This is the front half of the body of a walking clockwork figure. A hand grips it while the key is wound with up to 50 N mm. Heights are from the floor, depths from the seam plane.
- Back half: its wall runs on 3 mm in front of the seam, inside this half. Its outer face is 21.7 mm from the middle at heights 83 to 95, 21.2 at 52, 20.1 at 50 and 17.4 at 16; above 95 it rounds off, with a radius of 4.7 mm, to a flat top at 99.7. It has windows 2.8 × 1.6 mm, 1.15 to 2.75 behind the seam, at heights 23, 56 and 79 on each side and 16 mm either side of the middle on top.
- On the seam: a 2.4 mm square rod at height 90.5 through both sides; a 3 mm shaft at height 64, right side only.
- Neck: 23 mm wide, it stands on the top, at height 100. Its front lug, 16 mm wide, passes the top in an opening 16.2 wide and 8.35 deep, and hooks forward under the sheet.
- Legs: at height 13.5 they sweep 10.2 mm forward and 15.1 sideways.
- Clockwork reaches 12.3 mm forward.
- An instrument panel must read in one plain colour, and no edge may stand free.
- Dry rooms; 100,000 a year.

The part is a shallow box with relief on its face, so it is drawn from 0.25 mm DC01, trimmed and pierced, then lacquered. The chest is 16.5 mm deep, which clears the clockwork. The skirt narrows to 12 mm at the hem, where the sheet turns in; the opening reaches 11 mm forward and 15.75 mm sideways, just outside the legs' sweep.

Eight tabs, 2.5 mm wide, grow from the rim and are pushed into the back half's windows, so closing needs no loose fasteners. The rim lies flat on the other half. At the two top tabs the closing punch also sinks a 0.6 mm dimple.

The panel is embossed: a 21 mm target raised 0.7 mm, and a round dial and an oblong meter sunk 0.5 mm. Their 45-degree walls catch light without printing. Rod and shaft lie in notches open at the seam, so the finished arms and motor can be laid in before the front is closed.

The part in build123d (millimetres):

```python
"""Body front, face up: x toward the figure's left from its middle, y the height above the floor, z forward from the seam."""

from math import atan, cos, degrees, pi, radians, sin, tan
from build123d import *

TIN = 0.25
REACH, PUNCH_DEPTH = 12, 1.5  # the dies run on this far past the seam, and the punches past the sheet
TAB_W, TAB_LEG, TAB_R = 2.5, 1.8, 0.1
SLOT_PLAY = 0.2
SEAM_STAND = 1.2
SEAM_LEG = 1.3
EMBOSS_R = 0.5
CHEST_W, CHEST_DEPTH, SHOULDER_Z, SHOULDER_R, BODY_EDGE = 44, 16.5, 100, 5, 2.5
TAPER_Z, WAIST_Z, WAIST_W, WAIST_STEP, WAIST_RISE, WAIST_R = 83, 50, 42.8, 1, 1.8, 1.5
HEM_Z, HEM_W, HEM_R, HEM_FRONT, HEM_OPENING = 13.5, 35, 2.4, 12, 31.5
HEM_LIP = 1  # the front's hem turns in only so far, clear of the legs with their play and the seam's
TARGET_Z, TARGET_D, TARGET_H = 70.5, 21, 0.7
GAUGE_Z, GAUGE_H, DIAL_X, DIAL_D, METER_X, METER = 88, 0.5, 12.5, 11, -8, (12.5, 8)
GROOVE, GROOVE_H = (5.5, 32), 0.4
BODY_TABS = (23, 56, 79)
SHOULDER_TABS = (-16, 16)
DIMPLE_D, DIMPLE_H, DIMPLE_Y, DIMPLE_SLOPE = 5.5, 0.6, 0.3, 35
KEY_HOLE = 4
NECK = (23, 16.5)
LUG_W = 16
ARM_Z = 90.5
ROD_SQUARE = 2.4
PLAY = 0.1
ARBOR_Z = 64
FLIP, SIDES = Rot(0, 180, 0), (1, -1)
CHEST_TAPER = degrees(atan((CHEST_W - WAIST_W) / 2 / (TAPER_Z - WAIST_Z)))
SKIRT_TAPER = degrees(atan((WAIST_W / 2 - WAIST_STEP - HEM_W / 2) / (WAIST_Z - HEM_Z)))
LOW = (Align.CENTER, Align.CENTER, Align.MIN)


def polar(r, angle):
    return r * cos(radians(angle)), r * sin(radians(angle))


def both_sides(half):
    """Corners (x, y, radius) of the side toward +x, from the bottom up, and their mirror image."""
    return half + [(-x, y, r) for x, y, r in half[::-1] if x]


def rounded(corners):
    with BuildSketch() as face:
        Polygon(*[(x, y) for x, y, _ in corners], align=None)
        for x, y, r in corners:
            if r:
                fillet(face.vertices().sort_by_distance((x, y, 0))[0], r)
    return face.sketch


def oblong(width, height, r):
    return rounded(both_sides([(width / 2, -height / 2, r), (width / 2, height / 2, r)]))


def disc(d):
    with BuildSketch() as face:
        Circle(d / 2)
    return face.sketch


def grown(sketch, amount):
    with BuildSketch() as face:
        add(sketch)
        if amount:
            offset(amount=amount)
    return face.sketch


def at_height(edges, z):
    return [e for e in edges if abs(e.position_at(0).Z - z) < 1e-4 and abs(e.position_at(0.5).Z - z) < 1e-4]


def in_order(edges):
    return sorted(edges, key=lambda e: tuple(e @ 0.5))


def strip(width, t, radius, points, tip=0):
    """A strip, wide along y, whose middle runs through points (x, z); radius is the inside of its bends."""
    with BuildPart() as part:
        with BuildLine(Plane.XZ) as middle:
            FilletPolyline(*points, radius=radius + t / 2) if len(points) > 2 else Line(*points)
        with BuildSketch(Plane(middle.line @ 0, x_dir=(0, 1, 0), z_dir=middle.line % 0)):
            Rectangle(width, t)
        sweep()
        if tip:
            fillet(part.faces().sort_by_distance((points[-1][0], 0, points[-1][1]))[0].edges().sort_by(SortBy.LENGTH)[:2], tip)
    return part.part


def tab(root, way, toward, stand, folded, t=TIN, width=TAB_W, leg=TAB_LEG):
    """A tab that leaves an edge at root, lies on the other half as far as stand, and is bent in there through a window; straight if not folded."""
    corner = stand + t / 2
    straight = corner + leg - (2 - pi / 2) * (TAB_R + t / 2)
    points = [(-t, 0), (corner, 0), (corner, leg)] if folded else [(-t, 0), (straight, 0)]
    return Plane(root, x_dir=way, z_dir=toward) * strip(width, t, TAB_R, points, tip=width / 3)


def seam_tab(root, toward, folded):
    return tab(root, (0, 0, -1), toward, SEAM_STAND, folded, leg=SEAM_LEG)


def window(centre, axis, width, height, r=0):
    """An opening that is punched along axis; width and height lie on the next two axes."""
    ways = [Axis.X.direction, Axis.Y.direction, Axis.Z.direction] * 2
    k = "XYZ".index(axis)
    with BuildSketch() as face:
        RectangleRounded(width, height, r) if r else Rectangle(width, height) if height else Circle(width / 2)
    return Plane(centre, x_dir=ways[k + 1], z_dir=ways[k]), face.sketch


def hole(centre, axis, d):
    return window(centre, axis, d, 0)


def pierced(part, openings):
    punches = [Solid.extrude(plane.offset(-PUNCH_DEPTH) * outline.face(), 2 * PUNCH_DEPTH * plane.z_dir) for plane, outline in openings]
    with BuildPart() as piece:
        add(part)
        add(punches, mode=Mode.SUBTRACT)
    return piece.part


def embossed(form, plane, outline, height, inside):
    """Raises or sinks an outline with walls of 45 degrees; inside is 0 for the outer face, TIN for the inner."""
    convex, concave = EMBOSS_R + TIN - inside, EMBOSS_R + inside
    shift = inside * tan(pi / 8) * (-1 if height > 0 else 1)
    with BuildPart() as boss:
        extrude(grown(outline, shift), abs(height), taper=45)
        fillet(at_height(boss.edges(), abs(height)), convex if height > 0 else concave)
    with BuildPart() as part:
        add(form)
        add(plane * (boss.part if height > 0 else FLIP * boss.part), mode=Mode.ADD if height > 0 else Mode.SUBTRACT)
        foot = [e for e in part.edges(Select.LAST) if abs(plane.to_local_coords(e @ 0.5).Z) < 1e-4]
        fillet(in_order(foot), concave if height > 0 else convex)
    return part.part


def shell(form, rim):
    """The sheet between the two faces of a drawn form, trimmed at z = rim."""
    with BuildPart() as part:
        add(form(0))
        add(form(TIN), mode=Mode.SUBTRACT)
        split(bisect_by=Plane.XY.offset(rim))
    return part.part


def body_side(z):
    """Half the body's width at the height z, and the taper of its wall."""
    low, width, taper = (WAIST_Z, WAIST_W, CHEST_TAPER) if z > WAIST_Z + WAIST_RISE / 2 else (HEM_Z, HEM_W, SKIRT_TAPER)
    return width / 2 + (z - low) * tan(radians(taper)), taper


def body_form(depth, hem_depth, under, inside):
    less, crease = under + inside, inside * WAIST_STEP / WAIST_RISE / 2
    chest_z, waist_z, hem_z = WAIST_Z + WAIST_RISE + crease, WAIST_Z + crease, HEM_Z + less
    rows = [(hem_z, hem_depth), (waist_z, depth - WAIST_STEP), (chest_z, depth), (TAPER_Z, depth)]
    with BuildPart() as form:
        for z, deep in rows:
            with BuildSketch(Plane.XZ.offset(-z)):
                half = body_side(z)[0] - less
                add(rounded(both_sides([(half, -REACH, 0), (half, deep - inside, BODY_EDGE - inside)])))
        loft(ruled=True)
        with BuildPart() as chest:
            with BuildSketch(Plane.XY.offset(-REACH)):
                add(rounded(both_sides([(half, TAPER_Z, 0), (CHEST_W / 2 - less, SHOULDER_Z - less, SHOULDER_R - less)])))
            extrude(amount=REACH + depth - inside)
            fillet([e for e in at_height(chest.edges(), depth - inside) if (e @ 0.5).Y > TAPER_Z + 1], BODY_EDGE - inside)
        for z, radius in ((chest_z, WAIST_R + TIN - inside), (waist_z, WAIST_R + inside), (hem_z, HEM_R - inside)):
            fillet([e for e in form.edges() if abs((e @ 0.5).Y - z) < 1e-4 and (e @ 0.5).Z > 1 - REACH], radius)
    return form.part


def body_front_form(inside):
    form, face = body_form(CHEST_DEPTH, HEM_FRONT, 0, inside), CHEST_DEPTH - inside
    form = embossed(form, Plane((0, TARGET_Z, face)), disc(TARGET_D), TARGET_H, inside)
    form = embossed(form, Plane((DIAL_X, GAUGE_Z, face)), disc(DIAL_D), -GAUGE_H, inside)
    form = embossed(form, Plane((METER_X, GAUGE_Z, face)), oblong(*METER, 1.2), -GAUGE_H, inside)
    skirt = form.faces().sort_by_distance((0, (HEM_Z + WAIST_Z) / 2, CHEST_DEPTH))[0]
    return embossed(form, Plane(skirt.center(), x_dir=(1, 0, 0), z_dir=skirt.normal_at()), oblong(*GROOVE, 1.2), -GROOVE_H, inside)


def dimpled(form, under, centre):
    """The form with a dimple in each shoulder, at z = centre; under is how far its wall lies inside the body's outline."""
    def with_dimples(inside):
        less, slope = under + inside, tan(radians(DIMPLE_SLOPE))
        floor = DIMPLE_D / 2 - DIMPLE_H / slope + less * tan(radians(DIMPLE_SLOPE / 2))
        with BuildPart() as punch:
            Cone(floor, floor + 2 * DIMPLE_H / slope, 2 * DIMPLE_H, align=LOW)
            fillet(at_height(punch.edges(), 0), EMBOSS_R + less)
        with BuildPart() as part:
            add(form(inside))
            add([Plane((x, SHOULDER_Z - DIMPLE_H - less, centre), z_dir=(0, 1, 0)) * punch.part for x in SHOULDER_TABS], mode=Mode.SUBTRACT)
        return part.part
    return with_dimples


def body_openings(hem_reach):
    """The neck's lugs fit the opening in the shoulders, and the hem is open for the legs."""
    return [window((0, SHOULDER_Z, 0), "Y", NECK[1] + SLOT_PLAY, LUG_W + SLOT_PLAY), window((0, HEM_Z, 0), "Y", 2 * hem_reach, HEM_OPENING)]


def body_front_openings():
    return [*body_openings(HEM_FRONT - HEM_LIP),
            *[window((side * CHEST_W / 2, ARM_Z, 0), "X", ROD_SQUARE + PLAY, ROD_SQUARE + PLAY) for side in SIDES],
            hole((-body_side(ARBOR_Z)[0], ARBOR_Z, 0), "X", KEY_HOLE)]


folded = True

form, sunk = (dimpled(body_front_form, 0, -DIMPLE_Y), DIMPLE_H) if folded else (body_front_form, 0)
with BuildPart() as part:
    add(pierced(shell(form, 0), body_front_openings()))
    for z in BODY_TABS:
        x, taper = body_side(z)
        inward = polar(1, 180 - taper)
        for side in SIDES:
            add(seam_tab((side * (x - TIN / 2), z, 0), (side * inward[0], inward[1], 0), folded))
    add([seam_tab((x, SHOULDER_Z - sunk - TIN / 2, 0), (0, -1, 0), folded) for x in SHOULDER_TABS])

result = part.part
```
